10,000 a year: the lower front shell of a toy robot's steering joint. Datum: steering axis; z = 0 at the split with the upper shell, z downward; front face at y = -20.

- Rear half: a tongue of 10 mm radius down to z = 9.85, and a tube, 6.6 mm outside, down to 12.8. It swings ±90 degrees.
- A 4 × 8 mm steel pin, fixed here from z = 10 to 18, runs in that tube and takes 30 N fore and aft at z = 11.5.
- Three 0.7 mm wires loop at 6.3 mm radius, z = 14.6, then run forward through a soft clamp, 4.6 × 5.6 × 2 mm, at y = -9.
- A 2 mm screw from above reaches z = 6.4 at (4, -12.5).
- Front: cross pegs (4.8 mm, 1.8 mm arms, 3.4 mm long) at x = ±10, z = 10; a 1 mm contact board 3 mm behind the face; a plug of 6.6 mm radius with four 32 degree lugs to 7.7 mm, turning 42 degrees, and four sprung detents, 0.45 mm high, at 9.6 mm radius on the diagonals.

This shell is both a bearing arm and a coupling face. I mould it in ABS with 1.5 mm walls; the parting steps down to the arm, and one slide forms the front.

The arm starts at z = 10.15, 0.3 mm below the tongue. Shoulders at 45 degrees let the halves swing 90 degrees before they meet. The steel pin is pressed into a 3.96 mm bore that ends 2 mm short of the outside. At 30 N its edge pressure is about 11 MPa, which ABS stands.

A tube, 8.8 mm outside and 7.1 mm inside, surrounds the moving journal and keeps the wires off it. They loop outside the tube and leave by a 3.4 mm channel, where a slightly narrow seat squeezes the clamp shut.

The screw forms its thread in a 1.6 mm hole, 7.5 mm deep, and two posts align the upper shell. In front, the peg sockets are blind, and slotted ribs hold the contact board.

The part in build123d (millimetres):

```python
"""Lower fork."""

from functools import cache
from math import cos, radians, sin, sqrt, tan
from build123d import *

GRID = 20  # edge of a small block
MODULE = 2 * GRID  # edge of an active module
STEP = GRID / 2  # cross sockets lie this far from a module face's centre lines
WALL = 1.5
DRAFT = 0.6
PIVOT_DRAFT = 1
SEAM = 0.1  # play on each side of what a shell holds
CROSS_SPAN, CROSS_ARM = 4.8, 1.8
PLAY = 0.03  # on each side of a cross in its socket; the moulds hold both to 0.02, as for toy bricks
PIN_GRIP = 0.04  # press fit of the steel pin; walls at both ends keep it in place
LEAD = 0.3  # lead-in of sockets and pegs
SOCKET_DEPTH, SOCKET_BOSS, STRAIGHT = 3.2, 6.8, 2.9  # a block's socket, and the part of it that has no draft
BLIND_DEPTH, BLIND_BACK = 3.5, 4.5  # a module's socket, and the back of the floor that shuts it off from the electrics
NOTCH_R, CATCH_R, NOTCH_ANGLE = 7.9, 6.8, 46  # female opening: notches on the axes, catches on the diagonals
MOUTH_LEAD, MOUTH_FLARE = 0.5, 4  # lead-in of opening and plug, and the degrees that it adds on each side of a notch
TWIST, STOP_PLAY = 42, 0.5  # degrees from the notch until a lug stands at the stop behind its catch
DETENT_R, DETENT_D, DETENT_DEPTH, DETENT_FLANK = 9.6, 1.6, 0.45, 52
RING_DEPTH = 3  # the ring board below the face
BOARD = 1  # thickness of every circuit board
RING_TAB = 7
RING_SHOULDER = 12.4
LUG_ANGLE = 32
PILOT_D = 1.6
CLEAR_D = 2.3
COUNTERBORE_D = 4.1
SCREW_TUBE = 6.2
SCREW_BOSS = 4.6
LOCATOR_D, LOCATOR_HEIGHT = 2.4, 1.4  # posts of a lower shell that enter the corners of the upper one
TONGUE_R = STEP
ARM_BOTTOM = STEP + 0.15
SHOULDER_GAP, SHOULDER_LAND, SWING_GAP = 0.1, 1, 10.5
SHOULDER_POST = (14.5, 17.7)
FORK_SCREW, FORK_SCREW_SEAT = (-4, -12.5), 11.6
ARM_ROOM_R, ARM_CORE, ARM_CORE_D, FORK_CORE_FROM = 8.2, (7, -8.9), 3.4, 8.7
SPLINE_FROM = 11.6
HORN_FLOOR = 1.1
CLUTCH_R, CLUTCH_WALL, CLUTCH_HEIGHT = 7.6, 0.9, 5  # slip clutch in the upper shell; not used here
NOSE_TIP, NOSE_FLAT, NOSE_FLANK = 8.4, 0.8, 35
DOWEL_D = 4
DOWEL_LENGTH = 8
DOWEL_FROM = 10
JOURNAL_END = 12.8
GUARD_D, GUARD_BORE = 8.8, 7.1  # tube that keeps the wires off the lower journal
WIRE_WAY = 3.4
WAY_FLOOR = 16.5
CLAMP_AT, WIRE_CLAMP = 9, (WIRE_WAY + 1.2, 5.6, 2)
X, Y, Z = Vector(1, 0, 0), Vector(0, 1, 0), Vector(0, 0, 1)
ON = (Align.CENTER, Align.CENTER, Align.MIN)
UNDER = (Align.CENTER, Align.CENTER, Align.MAX)


def lean(length, angle=DRAFT):
    return length * tan(radians(angle))


def facing(origin, up, normal):
    """A plane by its normal and its y direction."""
    return Plane(origin, x_dir=Vector(up).cross(Vector(normal)), z_dir=normal)


def rib(x0, x1, y0, y1, tip, root):
    """A drafted rib that has these sizes at its tip and thickens toward its root."""
    more = 2 * lean(abs(root - tip))
    with BuildPart() as p:
        with BuildSketch(Plane(((x0 + x1) / 2, (y0 + y1) / 2, root), x_dir=X, z_dir=Z if tip > root else -Z)):
            Rectangle(abs(x1 - x0) + more, abs(y1 - y0) + more)
        extrude(amount=abs(root - tip), taper=DRAFT)
    return p.part


def boss(x, y, d, tip, root):
    """A drafted round boss or core pin, d across at its tip."""
    with BuildPart() as p:
        with Locations(Plane((x, y, root), x_dir=X, z_dir=Z if tip > root else -Z)):
            Cone(d / 2 + lean(abs(root - tip)), d / 2, abs(root - tip), align=ON)
    return p.part


def bore(d, depth, drafted=False):
    """A round hole with its lead-in, from z = 0 down."""
    with BuildPart() as p:
        if drafted:
            Cone(d / 2 - lean(depth / 2), d / 2 + lean(depth / 2), depth, align=UNDER)
        else:
            Cylinder(d / 2, depth, align=UNDER)
        Cone(d / 2, d / 2 + LEAD, LEAD, align=UNDER)
    return p.part


@cache
def cross(more=0.0, tips=None):
    """The cross section, grown all round by more, or by another amount at its tips."""
    with BuildSketch() as s:
        Rectangle(2 * CROSS_SPAN, CROSS_ARM + 2 * more)
        Rectangle(CROSS_ARM + 2 * more, 2 * CROSS_SPAN)
        Circle(CROSS_SPAN / 2 + (more if tips is None else tips), mode=Mode.INTERSECT)
    return s.sketch


@cache
def socket(depth=SOCKET_DEPTH):
    """A cross socket from z = 0 down: lead-in, then draft, and straight at its deep end."""
    straight, drafted = Pos(Z=STRAIGHT - depth) * cross(PLAY), depth - SOCKET_DEPTH
    sections = [cross(LEAD), *([Pos(Z=-LEAD) * cross(PLAY + lean(drafted))] if drafted > 0.1 else []), straight]
    with BuildPart() as p:
        loft(sections, ruled=True)
        extrude(straight, -STRAIGHT)
    return p.part


def sector(r0, r1, middle, angle):
    """Part of a ring, centred on the direction middle."""
    with BuildSketch() as s:
        Circle(r1)
        if r0:
            Circle(r0, mode=Mode.SUBTRACT)
        Polygon((0, 0), *[(2 * r1 * cos(radians(a)), 2 * r1 * sin(radians(a))) for a in (middle - angle / 2, middle + angle / 2)], align=None, mode=Mode.INTERSECT)
    return s.sketch


@cache
def bayonet_opening(flared=False):
    lead, flare = (MOUTH_LEAD, MOUTH_FLARE) if flared else (0, 0)
    with BuildSketch() as s:
        Circle(CATCH_R + 2 * lead)
        for middle in range(0, 360, 90):
            add(sector(0, NOTCH_R + lead, middle, NOTCH_ANGLE + 2 * flare))
    return s.sketch


@cache
def bayonet_room():
    """The opening with its lead-in, and the lugs' way behind the catches, which ends at a stop."""
    sweep = TWIST + LUG_ANGLE / 2 + STOP_PLAY
    with BuildPart() as p:
        loft([bayonet_opening(flared=True), Pos(Z=MOUTH_LEAD) * bayonet_opening()], ruled=True)
        extrude(bayonet_opening(), RING_DEPTH)
        for notch in range(0, 360, 90):
            extrude(Pos(Z=WALL) * sector(0, NOTCH_R, notch + sweep / 2, sweep), RING_DEPTH - WALL)
    return p.part


def detents(sink):
    """Four cones on the diagonals, which rise DETENT_DEPTH toward sink."""
    run = DETENT_DEPTH / tan(radians(DETENT_FLANK))
    with BuildPart() as p:
        with PolarLocations(DETENT_R, 4, 45):
            Cone(DETENT_D / 2 + run / 2, DETENT_D / 2 - run, 1.5 * DETENT_DEPTH, rotation=(0 if sink > 0 else 180, 0, 0), align=ON)
    return p.part.moved(Pos(Z=-sink * DETENT_DEPTH / 2))


CEILING = GRID - WALL


def locators(inside, places, root):
    """Posts on a lower shell's wall; their tapered tips stand past the seam, within the outline inside."""
    with BuildPart() as p:
        with Locations(*places):
            Cone(LOCATOR_D / 2 - 0.7, LOCATOR_D / 2, LOCATOR_HEIGHT, align=UNDER)
        extrude(inside, -LOCATOR_HEIGHT, mode=Mode.INTERSECT)
        for x, y in places:
            add(boss(x, y, LOCATOR_D, 0, root))
    return p.part


def female_ribs(s, reach):
    """Socket pads out to x = reach, two slotted ribs for a ring board and a rib that stops a lug, on the wall at y = s * GRID."""
    front, inner, wall = GRID - RING_DEPTH, STEP - SOCKET_BOSS / 2, s * (CEILING + 0.5)
    stop = Vector(CATCH_R, 0).rotate(Axis.Z, TWIST + LUG_ANGLE / 2)
    with BuildPart() as p:
        for side in (-1, 1):
            add(rib(side * inner, side * reach, s * (GRID - BLIND_BACK), wall, inner, CEILING))
            add(rib(side * (RING_TAB / 2 + 0.2), side * (RING_TAB / 2 + 1.4), s * (front - BOARD - 1.5), wall, RING_SHOULDER - 3, CEILING))
        add(rib(s * (stop.X - 0.4), s * (RING_TAB / 2 + 1.4), s * (front + 2 * SEAM), wall, stop.Y - 0.2, CEILING))
        with Locations((0, s * (front - BOARD / 2), 0)):
            Box(2 * inner - 1, BOARD + 2 * SEAM, RING_SHOULDER + 0.25, align=ON, mode=Mode.SUBTRACT)
    return p.part


def female_face(s):
    """Bayonet opening, detents and two blind cross sockets in the wall at y = s * GRID."""
    face = facing((0, s * GRID, 0), Z, -s * Y)
    with Locations(face):
        add(bayonet_room(), mode=Mode.SUBTRACT)
    with Locations(face.offset(lean(DETENT_R))):
        add(detents(1), mode=Mode.SUBTRACT)
    with Locations(*[facing((x, s * GRID, STEP), Z, s * Y) for x in (-STEP, STEP)]):
        add(socket(BLIND_DEPTH), mode=Mode.SUBTRACT)


def hinge_outline(s, inset, cut=0):
    """A pivot half seen from above: its face at y = s * GRID, 45 degree shoulders, and the tongue round the axis; cut leaves off what lies that near the axis."""
    r, back, off = TONGUE_R - inset, GRID - inset, SHOULDER_GAP + inset * sqrt(2)
    wide = back - off - SHOULDER_LAND
    with BuildSketch() as sk:
        with BuildLine():
            Polyline(*[(x, s * y) for x, y in [(r, 0), (r, r + off), (wide, wide + off), (wide, back), (-wide, back), (-wide, wide + off), (-r, r + off), (-r, 0)]])
            ThreePointArc((-r, 0), (0, -s * r), (r, 0))
        make_face()
        if cut:
            Rectangle(MODULE, 2 * cut, mode=Mode.SUBTRACT)
    return Sketch([f if f.normal_at().Z > 0 else -f for f in sk.faces()])


def hinge_body(s, inset, cut=0):
    """That outline drawn up from the seam, with its draft."""
    with BuildPart() as p:
        extrude(hinge_outline(s, inset, cut), GRID - inset)
        draft([f for f in p.faces() if abs(f.normal_at().Z) < 0.5], Plane.XY, PIVOT_DRAFT)
    return p.part


def swing_room(s, inset, z0, z1):
    """Where the other half swings: all on the tongue's side of the shoulders, from z0 to z1; it widens toward z1."""
    near = SWING_GAP + inset
    with BuildPart() as p:
        with BuildSketch(Plane.YZ):
            Polygon((-s * MODULE, z0), (s * near, z0), (s * (near + lean(abs(z1 - z0), PIVOT_DRAFT)), z1), (-s * MODULE, z1), align=None)
        extrude(amount=MODULE, both=True)
    return p.part


def noses(more):
    """Two ramped notches for a slip clutch, which only the upper shell has; not used here."""
    tip, foot = NOSE_TIP + more, CLUTCH_R - CLUTCH_WALL / 2
    half = NOSE_FLAT / 2 + (tip - foot) / tan(radians(NOSE_FLANK))
    with BuildSketch() as s:
        with PolarLocations(0, 2, 90):
            Polygon((-half, foot), (half, foot), (NOSE_FLAT / 2, tip), (-NOSE_FLAT / 2, tip), align=None)
    return s.sketch


upper = False

x, y = FORK_SCREW[0] * (1 if upper else -1), FORK_SCREW[1]
with BuildPart() as p:
    add(hinge_body(-1, 0))
    fillet(p.edges().group_by(Axis.Z)[-1], LEAD)
    add(hinge_body(-1, WALL, SWING_GAP + 0.1 + WALL), mode=Mode.SUBTRACT)
    with BuildPart():
        add(female_ribs(-1, GRID))
        add(hinge_body(-1, WALL / 2), mode=Mode.INTERSECT)
    add(boss(x, y, SCREW_BOSS - 0.4, 0, CEILING))
    if upper:
        add(boss(x, y, SCREW_TUBE, ARM_BOTTOM, CEILING))
    add(swing_room(-1, 0, ARM_BOTTOM, -LOCATOR_HEIGHT), mode=Mode.SUBTRACT)
    add(boss(0, 0, 2 * (ARM_ROOM_R - lean(CEILING - ARM_BOTTOM)), CEILING, ARM_BOTTOM), mode=Mode.SUBTRACT)
    for s in (-1, 1):
        add(boss(s * ARM_CORE[0], ARM_CORE[1], ARM_CORE_D - 0.4, CEILING, ARM_BOTTOM), mode=Mode.SUBTRACT)
    female_face(-1)
    if upper:
        add(boss(x, y, COUNTERBORE_D, FORK_SCREW_SEAT, GRID), mode=Mode.SUBTRACT)
        add(boss(x, y, CLEAR_D, FORK_SCREW_SEAT, 0), mode=Mode.SUBTRACT)
        notch = SPLINE_FROM + HORN_FLOOR + CLUTCH_HEIGHT + 0.2 - ARM_BOTTOM
        extrude(Pos(Z=ARM_BOTTOM) * noses(lean(notch)), notch, taper=DRAFT, mode=Mode.SUBTRACT)
    else:
        with Locations(facing((x, y, 0), Y, -Z)):
            add(bore(PILOT_D, 7.5), mode=Mode.SUBTRACT)
        add(boss(x, y, 2.4, FORK_CORE_FROM, GRID), mode=Mode.SUBTRACT)
        add(locators(hinge_outline(-1, WALL + SEAM), [(s * SHOULDER_POST[0], -SHOULDER_POST[1]) for s in (-1, 1)], CEILING))
        add(boss(0, 0, GUARD_D, ARM_BOTTOM + SEAM, CEILING))
        with Locations(facing((0, 0, ARM_BOTTOM + SEAM), Y, -Z)):
            add(bore(GUARD_BORE, JOURNAL_END - ARM_BOTTOM, drafted=True), mode=Mode.SUBTRACT)
        with Locations(facing((0, 0, JOURNAL_END + 0.1), Y, -Z)):
            add(bore(DOWEL_D - PIN_GRIP, DOWEL_FROM + DOWEL_LENGTH - JOURNAL_END - 0.1), mode=Mode.SUBTRACT)
        add(rib(-WIRE_WAY / 2, WIRE_WAY / 2, -ARM_ROOM_R + 1, y - 0.5, WAY_FLOOR, 0), mode=Mode.SUBTRACT)  # way for the wires
        add(rib(0.1 - WIRE_CLAMP[0] / 2, WIRE_CLAMP[0] / 2 - 0.1, -CLAMP_AT - 0.06, 0.06 - CLAMP_AT - WIRE_CLAMP[2], WAY_FLOOR, 0), mode=Mode.SUBTRACT)

result = p.part
```
